Design the bracket that holds a robot's eye camera on its pan servo, which swings it 30° each way at up to 500° a second. Heights are from the tip of the servo's upright spline, which is 4.8 mm across and has an M2 thread in its end; the servo's collar ends 3 mm below the tip. The camera weighs 14 g. Its body is 20 mm square and 12 mm deep, and its centre must lie on the pan axis, 16.2 mm up, with the lens looking forward and clear. Four brackets are needed each year, for use indoors.

Panning turns the view and also shifts it a little: the 14 mm long lens lies 6 to 20 mm ahead of the axis, so at 30° it has moved 3 to 10 mm sideways. With its body centred on the axis, the camera stands right over the spline. The bracket therefore has to come up behind the camera: its plate stands 6 mm behind the axis, against the camera's flat back.

The plate is 20 mm wide, 3 mm thick and 27 mm tall, and the camera is bonded to it over its full 20 × 20 mm. A 10 mm wide foot, 3 mm thick, joins it to a 10 mm hub on the spline. PA12 powder printing makes this in one light piece.

The hub's top is 2 mm above the spline's tip. An M2 head adds 2 mm, which leaves 2.2 mm under the camera. The price is that the screw must go in before the camera is bonded, and can't be reached afterwards.

CAD program (OpenSCAD, mm):

```openscad
// Camera mount.

$fn = 96;
eps = 0.01;

CLEAR_2 = 2.4;

MICRO_UP = 6.8;
MICRO_COLLAR = 4;
MICRO_SPLINE = 4.8;
MICRO_SPLINE_H = 3;

HUB_D = 10;
HUB_T = 4.5;
EYE_SEAT_Z = -30;

CAMERA_SIDE = 20;
CAMERA_DEEP = 12;

MICRO_TOP = MICRO_UP + MICRO_COLLAR + MICRO_SPLINE_H;
HUB_TOP = MICRO_TOP + 2;

// A rectangle from (u0, v0) to (u1, v1) with corners rounded by r.
module oblong(u0, u1, v0, v1, r) {
    offset(r = r)
        offset(delta = -r)
            translate([u0, v0])
                square([u1 - u0, v1 - v0]);
}

// A hub that goes on a micro servo's spline.
module servo_hub() {
    translate([0, 0, HUB_TOP - HUB_T])
        cylinder(d = HUB_D, h = HUB_T);
}

module servo_hub_holes() {
    translate([0, 0, HUB_TOP - HUB_T - eps])
        cylinder(d = CLEAR_2, h = HUB_T + 2 * eps);
    translate([0, 0, MICRO_TOP - 4])
        cylinder(d = MICRO_SPLINE, h = 4);
}

// In its servo's frame: z = 0 is the underside of the servo's ears, 13.8 below the spline's tip. The camera looks along -y.
module camera_mount() {
    back = CAMERA_DEEP / 2;
    difference() {
        union() {
            translate([-5, 3, HUB_TOP - 3])
                cube([10, back, 3]);
            translate([0, back + 3, 0])
                rotate([90, 0, 0])
                    linear_extrude(height = 3)
                        oblong(-CAMERA_SIDE / 2, CAMERA_SIDE / 2, HUB_TOP - 3, CAMERA_SIDE / 2 - EYE_SEAT_Z, 2);
            servo_hub();
        }
        servo_hub_holes();
    }
}

camera_mount();
```
